A cover is wanted for the retaining screw in the middle of a pool robot's wheel. Heights are from the wheel's web, radii from the axle.

- Under the cover stand the hub, up to 8.8 mm in radius and 5.5 high, then a washer of 7.5 mm radius, and a screw head that ends at 10.8.
- Round it stands a collar with an inner radius of 11.4 mm, 4.5 high.
- Five lugs inside the collar reach in to a radius of 10.95 mm. Their flat undersides are at 1.6, their upper sides slope, and each spans 22 degrees.
- The wheel's outer face is at 19.5, and the cover stays below it so that walls don't scrape it.
- It goes on by thumb, with no tool or adhesive, and stays on in chlorinated water. Four per robot make 120,000 a year.

The lugs offer a snap, so the cap is a moulded PP cup with a bead round its foot. PP gives without cracking and stands the chlorine.

The bead has a radius of 11.35 mm, which puts 0.4 mm of it under each lug. Its lower side slopes to ride over the lugs; its upper side is flat, at a height of 1.5, and holds against their undersides. Two crossed slots cut the foot into four segments 4.4 mm high. A closed ring would be much stiffer to push in by thumb.

The wall is about 1.5 mm thick and clears the hub by some 0.5 mm. The slightly domed top ends at 16, which leaves room over the screw head and keeps the cap 3.5 mm below the wheel's face. A small flat on the bead takes the gate, so its vestige can't bear on the collar.

CAD program (CadQuery, mm):

```python
"""Hub cap. The face of the wheel's web, from which the brief counts heights, is at z = 14.5 here."""

import cadquery as cq

WALL = 2.5
WEB_Z = 12
CAP_R = 11
CAP_TOP = 30.5


def outline(corners):
    """A sketch through the corners; a third number rounds that corner."""
    points = [c[:2] for c in corners]
    sketch = cq.Sketch().polygon(points + points[:1])
    for c in corners:
        if len(c) > 2:
            sketch = sketch.vertices(cq.NearestToPointSelector((*c[:2], 0))).fillet(c[2]).reset()
    return sketch


def cap_slit(angle):
    """It lets the hub cap's bead give."""
    slit = cq.Workplane("XY", origin=(0, 0, WEB_Z + WALL)).rect(2, 3 * CAP_R).extrude(4.4, taper=3)
    return slit.rotate((0, 0, 0), (0, 0, 1), angle)


foot, r = WEB_Z + WALL, CAP_R - 0.2
section = outline([(r - 1.5, foot), (r, foot), (r + 0.55, foot + 1), (r + 0.55, foot + 1.5), (r, foot + 1.5), (r - 0.2, CAP_TOP - 1, 2), (5, CAP_TOP, 20), (0, CAP_TOP),
                   (0, CAP_TOP - 1.8), (r - 1.8, CAP_TOP - 2.4, 1)])
cap = cq.Workplane("XZ").placeSketch(section).revolve(360, (0, 0, 0), (0, 1, 0))
cap = cap.cut(cap_slit(45)).cut(cap_slit(-45))

# a flat on the bead takes the gate's vestige
cap = cap.cut(cq.Workplane("YZ", origin=(r, 0, foot)).rect(2 * CAP_R, 2 * CAP_R).extrude(CAP_R))

result = cap
```
